- Closes the front of an actuator's hollow thrust rod and carries the tool plate.
- Datum: the rod's front face, forward positive. The rod is 24.9 mm outside, with an M20 x 1.5 thread 24 mm deep in its end.
- The tool plate's rear face is at +8. Its M8 screw comes in from the front, 16.2 mm deep.
- In assembly a bush of 25 mm bore slides over this piece and on to the rod, even if the piece sits slightly off centre.
- Someone must be able to hold it still while the M8 screw is tightened.
- Load: 1,500 N, push and pull.
- It works outside the rod's seal, in factory air.
- 400 needed a year.

This end stays in the open, unlike the plated rod behind it, so I use 304 stainless, turned from bar and polished, with no coating to wear.

The head is 24 mm in diameter, not 25. That leaves 0.5 mm a side in the bush, should the thread run out of true. It is 8 mm long, up to the plate, with two flats 22 mm apart for a spanner.

Behind it an M20 x 1.5 plug reaches 23 mm into the rod, 1 mm short of the thread's depth, so the head seats on the rod's face. The first 3 mm are relieved to 17.8 mm for the same reason.

The M8 thread is 18 mm deep, and nearly 8 mm of solid metal behind the drilled hole keeps the rod closed. The weakest section is that relief around the M8 thread: 1,500 / 199 mm² = 7.5 MPa.

The model, in CadQuery:

```python
"""Rod end."""

import math
import cadquery as cq

LEAD_IN = 0.5
EDGE = 0.3
POINT = 118  # drill point
PITCH = {2: 0.4, 2.5: 0.45, 3: 0.5, 4: 0.7, 5: 0.8, 6: 1, 8: 1.25, 12: 1.5}  # M12 is the fine thread
TAP_DRILL = {2.5: 2.05, 3: 2.5, 4: 3.3, 5: 4.2, 6: 5, 8: 6.8, 12: 10.5}
RUN_OUT = 2.5  # pitches of drilled hole below a blind thread
CENTRE_M = 8
CENTRE_TAP = 18
ROD_END_D = 24
ROD_END_L = 8
RELIEF_W = 3
PLUG_M = 20
PLUG_L = 23
PLUG_RELIEF_D = 17.8
ROD_END_FLATS = 22  # for a spanner


def point_length(d):
    return d / 2 / math.tan(math.radians(POINT / 2))


def drilled_depth(m, depth):
    return round(depth + RUN_OUT * PITCH[m], 1)


def tapped(z, m, depth):
    """The cutter for a tapped hole down from z: m to depth, then the pilot drill's length and point."""
    drill = TAP_DRILL[m]
    drilled = drilled_depth(m, depth)
    return (
        cq.Workplane("XZ", origin=(0, 0, z))
        .polyline([
            (0, 0),
            (m / 2, 0),
            (m / 2, -depth),
            (drill / 2, -depth),
            (drill / 2, -drilled),
            (0, -drilled - point_length(drill)),
        ])
        .close()
        .revolve(360, (0, 0), (0, 1))
    )


def spanner_flats(across, length):
    """The cutters for two flats that face left and right, from z = 0 up."""
    return cq.Workplane("XY").rarray(2 * across, 1, 2, 1).rect(across, 2 * across).extrude(length)


head = (
    cq.Workplane("XY")
    .circle(ROD_END_D / 2)
    .extrude(ROD_END_L)
    .faces(">Z").edges().chamfer(LEAD_IN)
    .faces("<Z").edges().chamfer(EDGE)
)
relief = cq.Workplane("XY").circle(PLUG_RELIEF_D / 2).extrude(-RELIEF_W)
plug = (
    cq.Workplane("XY", origin=(0, 0, -PLUG_L))
    .circle(PLUG_M / 2)
    .extrude(PLUG_L - RELIEF_W)
    .faces("<Z").edges().chamfer(1)
)

end = (
    head.union(relief)
    .union(plug)
    .cut(tapped(ROD_END_L, CENTRE_M, CENTRE_TAP))
    .cut(spanner_flats(ROD_END_FLATS, ROD_END_L))
)

result = end
```
